Something must hold a 17 g motor in the open cradle of a plastic gearbox, and come off by hand for a repair. Measure forward from the motor's rear face. A boss 6.1 mm across stands 1.6 mm out of that face, with a solder tab 6.6 mm to either side of its centre. The cradle starts at 14.1 mm, and its two outer faces are 17.2 mm apart. Each has a barb 5 mm wide and 0.8 mm high, from 15.7 to 18.7 mm, with its steep side forward. The gearbox's wall follows at 25 mm, but on the side toward the car's middle the aluminium motor mount already stands at 22.2 mm. From 2.5 to 5 mm a cable tie goes round the motor, the strap and the motor's leads; it is put on after the strap and before the mount, and cut first for a repair. When the car hits a wall, the motor pulls back with about 5 N. Plan for 20,000 a year, used indoors.

A U-shaped strap behind the motor, with a window in each leg for a barb, needs no screw, and no tool once the tie is cut. I mould it in PVC, which bends without cracking.

The web is 9 mm wide, so it passes between the solder tabs, and a 6.3 mm hole centres it on the boss. The legs widen by 3° a side to 11.3 mm, which gives the mould a slope to shut on and leaves at least 2.5 mm of material on each side of a window.

The wall is 1.3 mm. To pass its barb a leg bends 0.8 mm over 19 mm, a strain of 1.5 × 1.3 × 0.8 / 19² = 0.4%, so it can be taken off again and again. The windows have 0.3 mm of play all round. The legs close in slightly toward the web. They end at 21.7 mm, 0.5 mm short of the motor mount. A pull of 5 N puts well under 1 MPa into the strips beside the windows.

CAD program (CadQuery, mm):

```python
"""Motor strap. The origin lies where the axes of the motor and the gearbox's output shaft cross; x points forward, and the motor's rear face is at x = -50.7."""

import math
import cadquery as cq

BOX_T = 18.8
MOTOR_FACE = -25.7
CRADLE_END = -36.6
CRADLE_STEP = 0.8
BARB_X, BARB_L, BARB_W = -32, 3, 5
BARB_PLAY = 0.3  # all round, in the strap's window
STRAP_W, STRAP_T, STRAP_TIP = 9, 1.3, -29
STRAP_FLARE = 3  # its legs widen from the web at this angle, at which the mould's halves shut along their edges
MOTOR_L = 25
MOTOR_BOSS_D = 6.1
MOTOR_BACK = MOTOR_FACE - MOTOR_L


def tan(degrees):
    return math.tan(math.radians(degrees))


def strap_gap(x):
    """Between the strap's legs, which lie on the cradles and close in toward the web."""
    return BOX_T - 2 * CRADLE_STEP + 2 * (x - CRADLE_END) * tan(0.6)


def strap_width(x):
    return STRAP_W + 2 * (x - MOTOR_BACK) * tan(STRAP_FLARE)


back = MOTOR_BACK - STRAP_T
strap = (
    cq.Workplane("YZ", origin=(back, 0, 0))
    .rect(strap_width(back), strap_gap(back) + 2 * STRAP_T)
    .workplane(offset=STRAP_TIP - back)
    .rect(strap_width(STRAP_TIP), strap_gap(STRAP_TIP) + 2 * STRAP_T)
    .loft()
    .faces("<X")
    .edges("|Y")
    .fillet(STRAP_T + 0.7)
)
room = (
    cq.Workplane("XZ")
    .polyline([
        (MOTOR_BACK, -strap_gap(MOTOR_BACK) / 2),
        (0, -strap_gap(0) / 2),
        (0, strap_gap(0) / 2),
        (MOTOR_BACK, strap_gap(MOTOR_BACK) / 2),
    ])
    .close()
    .extrude(STRAP_W, both=True)
    .edges("|Y")
    .edges("<X")
    .fillet(0.7)
)
boss = cq.Workplane("YZ", origin=(back, 0, 0)).circle(MOTOR_BOSS_D / 2 + 0.1).extrude(2, both=True)
# windows for the barbs
windows = cq.Workplane("XY", origin=(BARB_X - BARB_L / 2, 0, 0)).box(
    BARB_L + 2 * BARB_PLAY, BARB_W + 2 * BARB_PLAY, 2 * BOX_T
)

result = strap.cut(room).cut(boss).cut(windows)
```
